A voltage regulator on a circuit board gives off 13 W through its top, and a finned metal sink is screwed down above it on fixed spacers. This part carries the heat across the gap between them.

- Regulator top: flat, 48 x 15 mm. All of it gives off heat.
- Sink face: flat, parallel, and covers the whole regulator.
- Gap: 2.3 mm nominal. It can stray by 0.5 mm either way with the heights of regulator and spacers.
- Temperature drop across the part: 20 K at most, also at the widest gap.
- It must stay on the sink by itself while the sink is turned over and lowered.
- It mustn't load the regulator's solder joints hard.
- Runs at up to 105 °C, day and night.
- 12,000 a year.

A gap that strays by 0.5 mm rules out grease or a hard shim, so this is a soft pad of ceramic-filled silicone at 3 W/mK. It is 3.5 mm thick: squeezed by 1.2 mm at the nominal gap, and by 0.7 mm at the widest if the sheet has its full thickness.

Such sheet is commonly sold to ±10%, though, so a 3 mm pad can come at 2.7 mm and miss the regulator by 0.1 mm at the widest gap. That much air alone adds over 50 K, and breaks the 20 K. At 3.5 mm the thinnest pad, 3.15 mm, is still squeezed by 0.35 mm there. The thickest, 3.85 mm, is squeezed by just over half at the narrowest gap, so the sheet must be a very soft grade, whose force at that squeeze the regulator's solder joints can take.

It covers the regulator's full 48 x 15 mm, since area lowers the drop directly. At 2.3 mm that is 13 W × 2.3 mm / (3 W/mK × 720 mm²) = 14 K, and at 2.8 mm it is 17 K, inside the 20 K allowed, since even the thinnest pad touches both faces.

The sheet is tacky on one side, which holds the pad to the sink without glue. A steel-rule die cuts the plain outline, with 1 mm corner radii.

CAD program (FreeCAD, mm):

```python
"""Gap pad."""

import FreeCAD as App
import Part
from FreeCAD import Vector

MODULE_L = 48
MODULE_W = 15
PAD_T, PAD_R = 3.5, 1  # squeezed by 1.2 at the nominal gap; gap and sheet can stray by 0.85 together

pad = Part.makeBox(MODULE_L, MODULE_W, PAD_T, Vector(-MODULE_L / 2, -MODULE_W / 2, -PAD_T))
upright = [
    e for e in pad.Edges
    if abs(e.Vertexes[0].Z - e.Vertexes[1].Z) > PAD_T / 2
]
result = pad.makeFillet(PAD_R, upright)
Part.show(result)
```
